- What it does: holds and preloads the two taper roller bearings of a gear pinion in a robot's aluminium wrist.
- Datum: the floor of the gear pocket, from which the bearing bore leads inward.
- The nearer bearing, 20 × 42 × 15 mm, begins 8 mm below the floor. Its outer ring has to be pressed; the inner ring and rollers, up to 33 mm across, are flush with it and turn.
- The shaft is 20 mm across here. Above the floor a gear 39 mm across turns, 4 mm away.
- The preload is set by feel at assembly, from the pocket's side, before that gear goes on.
- Axial force up to 5.3 kN.
- The pocket is 45 mm across.
- An M4 set screw comes through the wrist's side wall, 4 mm below the floor, and bears on whatever holds the bearings.
- Grease; 1,500 pieces yearly.

A bolted cap has no room for screws in a 45 mm pocket, and would need shims to set the preload. A threaded ring does both jobs: M44 × 1.5 is just larger than the 42 mm bearing, which therefore slides in through the thread, and the fine pitch makes the setting easy. The M4 set screw is then tightened against the ring's thread, so that it can't work loose and lose the preload.

The ring is 8 mm long, so it ends level with the pocket's floor and the gear runs clear above it. A hexagon would stand in the gear's way. Four blind holes for a pin spanner, 3 mm across and 4 deep, take its place.

On the bearing's side a recess, 35 mm across and 2 deep, keeps the ring off the rollers, so it presses on the outer ring alone. On that land 5.3 kN is only about 14 MPa. The 26 mm bore clears the shaft by 3 mm. It is turned from C45 bar and blackened.

The part in build123d (millimetres):

```python
"""J5 bearing keeper. z = 0 is its face level with the pocket's floor; z runs inward, to the bearing."""

import math
from collections import namedtuple
from build123d import *

def at_z(z):
    return Plane.XY.offset(z)


def axis_of(at):
    return at(1).origin - at(0).origin


def spot(at, level, place=(0, 0), way=1, spin=0.0):
    """A place on a plane, with z along its axis (way -1: against it) and x turned by spin."""
    return Location(Plane(at(level).from_local_coords(place), at(0).from_local_coords(polar(1, spin)) - at(0).origin, axis_of(at) * way))


def polar(r, angle, centre=(0, 0)):
    return centre[0] + r * math.cos(math.radians(angle)), centre[1] + r * math.sin(math.radians(angle))


def bolt_circle(d, count, first=0.0, centre=(0, 0)):
    return [polar(d / 2, first + 360 * k / count, centre) for k in range(count)]


def corner_arcs(corners):
    """Start, middle and end of the arc at each corner."""
    arcs = []
    for a, b, c in zip(corners[-1:] + corners, corners, corners[1:] + corners[:1]):
        tip = Vector(b[:2])
        back, on = (Vector(a[:2]) - tip).normalized(), (Vector(c[:2]) - tip).normalized()
        half = math.acos(back.dot(on)) / 2
        arcs.append((tip + back * (b[2] / math.tan(half)), tip + (back + on).normalized() * (b[2] / math.sin(half) - b[2]), tip + on * (b[2] / math.tan(half))))
    return arcs


def outline(corners, plane=Plane.XY):
    """The sketch of an outline with rounded corners, or of a circle of that diameter."""
    if not isinstance(corners, list):
        return plane * Face(Wire.make_circle(corners / 2))
    arcs, edges = corner_arcs(corners), []
    for corner, arc, following in zip(corners, arcs, arcs[1:] + arcs[:1]):
        edges += [Edge.make_three_point_arc(*arc)] if corner[2] else []
        edges.append(Edge.make_line(arc[2], following[0]))
    return plane * Face(Wire(edges))


def between(corners, at, start, end, place=(0, 0)):
    """Sketch, length and direction of an extrusion from one level to another."""
    return at(start) * Pos(*place) * outline(corners), abs(end - start), axis_of(at) * (end - start)


def chamfered(steps):
    """A turned profile from (diameter, z, chamfer if any) corners."""
    out = []
    for a, b, c in zip(steps[-1:] + steps, steps, steps[1:] + steps[:1]):
        toward = lambda p: (b[0] + 2 * b[2] * ((p[0] > b[0]) - (p[0] < b[0])), b[1] + b[2] * ((p[1] > b[1]) - (p[1] < b[1])))
        out += [toward(a), toward(c)] if len(b) > 2 else [b]
    return out


def half_section(steps, at=at_z, centre=(0, 0)):
    """Sketch and axis of a revolve, from (diameter, place along the axis, radius if rounded) corners."""
    origin, way = at(0).from_local_coords(centre), axis_of(at)
    plane = Plane(origin, at(0).x_dir, at(0).x_dir.cross(way))
    return outline([(s[0] / 2, s[1], s[2] if len(s) > 2 else 0) for s in steps], plane), Axis(origin, way)


Cut = namedtuple("Cut", "kind at mouth floor size places", defaults=([(0, 0)],))
PITCH = {3: 0.5, 4: 0.7, 5: 0.8, 6: 1, 8: 1.25, 10: 1.5, 12: 1, 14: 1, 16: 2, 25: 1.5, 36: 1.5, 44: 1.5}  # M12, M14 and those from M25 up are fine
LEAD_IN = {"seat": (0.5, 45), "gland": (0.7, 30)}  # width, degrees from the axis


def reamer_drill(d):
    return round(d) - (0.2 if d < 13 else 0.5)


def machine(cuts):
    """Takes the cuts out of the piece that is being built."""
    down = (Align.CENTER, Align.CENTER, Align.MAX)
    for cut in cuts:
        depth, way = abs(cut.mouth - cut.floor), math.copysign(1, cut.mouth - cut.floor)
        if cut.kind == "pocket":
            extrude(*between(cut.size, cut.at, cut.mouth, cut.floor), mode=Mode.SUBTRACT)
            continue
        with Locations(*[spot(cut.at, cut.mouth, place, way, 7) for place in cut.places]):
            Cylinder(cut.size / 2, depth, align=down, mode=Mode.SUBTRACT)
            if cut.kind == "tap":
                Cylinder(round(cut.size - PITCH[cut.size], 1) / 2, depth + 2 * PITCH[cut.size], align=down, mode=Mode.SUBTRACT)
            if cut.kind == "ream":
                Cylinder(reamer_drill(cut.size) / 2, depth + 1, align=down, mode=Mode.SUBTRACT)
            if cut.kind in LEAD_IN:
                width, angle = LEAD_IN[cut.kind]
                Cone(cut.size / 2 - width, cut.size / 2 + width, 2 * width / math.tan(math.radians(angle)), align=down, mode=Mode.SUBTRACT)


BEARINGS = {"6804": (20, 32, 7), "30202": (15, 35, 11.75), "32004": (20, 42, 15), "71818": (90, 115, 13), "RB6013": (60, 90, 13), "RA6008": (60, 76, 8)}
KEEPER_L = 8
PinionBore = namedtuple("PinionBore", "bearing keeper room tunnel end")
PINION_BORES = {"J5": PinionBore("32004", 44, 45, 22, 652), "J6": PinionBore("30202", 36, 38, 18, 650)}
Turned = namedtuple("Turned", "profile cuts", defaults=((),))


def keeper_ring(bore):
    """It bears on the cup alone, and has holes for a pin spanner."""
    way_through, recess, m = BEARINGS[bore.bearing][0] + 6, BEARINGS[bore.bearing][1] - 7, bore.keeper
    return Turned(chamfered([(way_through, 0, 0.5), (m, 0, 0.7), (m, KEEPER_L, 0.7), (recess, KEEPER_L), (recess, KEEPER_L - 2), (way_through, KEEPER_L - 2)]),
                  [Cut("spot", at_z, 0, 4, 3, bolt_circle(recess, 4))])


KEEPERS = {j: keeper_ring(bore) for j, bore in PINION_BORES.items()}
piece = KEEPERS["J5"]

with BuildPart() as part:
    revolve(*half_section(piece.profile))
    machine(piece.cuts)

result = part.part
```
